A servo reads its output angle with a magnetic chip on a circuit board, but the output gear sits far above that board. Something has to carry the magnet down to the chip and turn with the gear without slip.

Measured upward from the board's top face:
- Magnet: Ø3.0 × 2.0 mm, magnetised across its diameter, lower face at 1.9.
- Output gear: a socket of Ø3.0, 2.6 deep, opening downward at 29.7.
- Between them: a fixed bore of Ø4.3 from 19.5 to 29.3, which must not be touched.
- Nothing near the magnet may divert its field.
- Load: only the magnet's inertia at 500°/s, and vibration.
- Up to about 80 °C.
- One per servo, 3,000 a year.

The field must stay undisturbed, so steel is out. 6061-T6 is non-magnetic, light and stiff enough for a shaft that carries only a magnet.

Drawn rod of Ø4.0 needs no turning along its length and leaves 0.15 mm all round in the fixed bore. Only the two ends are machined, close to the collet, so the slender rod doesn't bend under the tool.

- Lower end: a cup of Ø3.1, 2.0 deep. The magnet is bonded in flush, with 0.05 mm round it for adhesive and a 0.45 wall.
- Upper end: a spigot 2.4 long, knurled to 3.02 for a press fit in the Ø3.0 socket. It stops 0.2 short of the bottom, so the shoulder seats first.

From magnet face to shoulder is 29.7 − 1.9 = 27.8 mm. On this part, that one length sets the distance to the chip, and no adjustment is needed.

The model, in CadQuery:

```python
"""Sensor shaft. The magnet's cup opens at z = 0; the knurled spigot at the other end is pressed into the output gear.

OUTPUT_Z and MAGNET_Z count from the servo's base, 3.9 below the board's top face.
"""

import cadquery as cq

LEAD_IN = 0.3
EDGE = 0.15
BUSH_PRESS = 0.02
OUTPUT_Z = 30.9
RECESS_H = 2.5
RACE_RELIEF_H = 0.2
RECESS_TOP = RECESS_H + RACE_RELIEF_H
SENSOR_SHAFT_D = 4.0
SOCKET_D = 3.0
SENSOR_SPIGOT_L = 2.4
MAGNET_D, MAGNET_H, MAGNET_PLAY, MAGNET_Z = 3.0, 2.0, 0.1, 5.8
SENSOR_SHOULDER = OUTPUT_Z + RECESS_TOP - MAGNET_Z

shaft = (
    cq.Workplane("XY")
    .circle(SENSOR_SHAFT_D / 2)
    .extrude(SENSOR_SHOULDER)
    .faces(">Z")
    .workplane()
    .circle((SOCKET_D + BUSH_PRESS) / 2)
    .extrude(SENSOR_SPIGOT_L)
    .faces("<Z")
    .edges()
    .chamfer(EDGE)
    .faces(">Z")
    .edges()
    .chamfer(LEAD_IN)
    .faces("<Z")
    .workplane()
    .hole(MAGNET_D + MAGNET_PLAY, MAGNET_H)
)

result = shaft
```
